Two a year. Each turns one steering flipper of a swimming robot, 45 degrees either way.

- Datum: the flipper's root, z outward along the axis, in mm.
- Runs in two plain polymer bushes of 6 mm bore, flanged at z = −38.5 and −1.2.
- Inboard, a toothed pulley of 6 mm bore is held by an M3 set screw at z = −52.4.
- Outboard, the flipper has a blind bore 15.5 deep. An M3 screw crosses it at z = 7 and bears on the plastic at both sides.
- The shaft is slid in from outside, through both bushes and the pulley.
- Torque: 1.5 N m when the servo stalls.
- Fresh water, no grease.

Both bushes and the pulley are threaded on from one end, so the shaft is a plain bar with no shoulder. It is 72 long, from −57 to 15, with a 0.4 chamfer at each end to lead it in.

I use 316 stainless for the water. It is turned, then ground to 5.95, which gives the 6 mm bushes 0.05 of running play and a smooth surface to run on without grease. At stall the torsion is 16 · 1,500 / (π · 5.95³) = 36 MPa in the plain section, so there is ample strength left for the cross hole.

A flat, 0.5 deep and 6 long, sits under the pulley's set screw. The screw then can't slip round, and any burr stays below the diameter that must pass back through the bushes. At z = 7 an M3 thread runs right through. The flipper's screw is held by the steel, and the soft plastic only has to bear on it.

CAD program (CadQuery, mm):

```python
"""Rear shaft. Along z, outward; the flat for the pulley's set screw faces +x."""

import cadquery as cq

M3 = 3
CHAMFER = 0.4
ELEVATOR_Y = 90
SHAFT_D, SHAFT_IN, SHAFT_OUT, SHAFT_CROSS_Y, SHAFT_FLAT, SHAFT_FLAT_L = 5.95, -57, 15, 7, 0.5, 6
PULLEY_W = 9
PULLEY_HUB_L = 7.3
BELT_Y = 45.8
SET_SCREW_Y = BELT_Y - PULLEY_W / 2 - PULLEY_HUB_L / 2


def turned(points):
    """A body of revolution about z, from (radius, z) corners."""
    return cq.Workplane("XZ").polyline(points).close().revolve(360, (0, 0), (0, 1))


r, c = SHAFT_D / 2, CHAMFER
shaft = turned([(0, SHAFT_IN), (r - c, SHAFT_IN), (r, SHAFT_IN + c), (r, SHAFT_OUT - c), (r - c, SHAFT_OUT), (0, SHAFT_OUT)])
flat = (
    cq.Workplane("XY", origin=(r - SHAFT_FLAT, 0, SET_SCREW_Y - ELEVATOR_Y))
    .box(SHAFT_D, SHAFT_D, SHAFT_FLAT_L, centered=(False, True, True))
)
cross_hole = cq.Workplane("YZ", origin=(0, 0, SHAFT_CROSS_Y)).circle(M3 / 2).extrude(SHAFT_D, both=True)

result = shaft.cut(flat).cut(cross_hole)
```
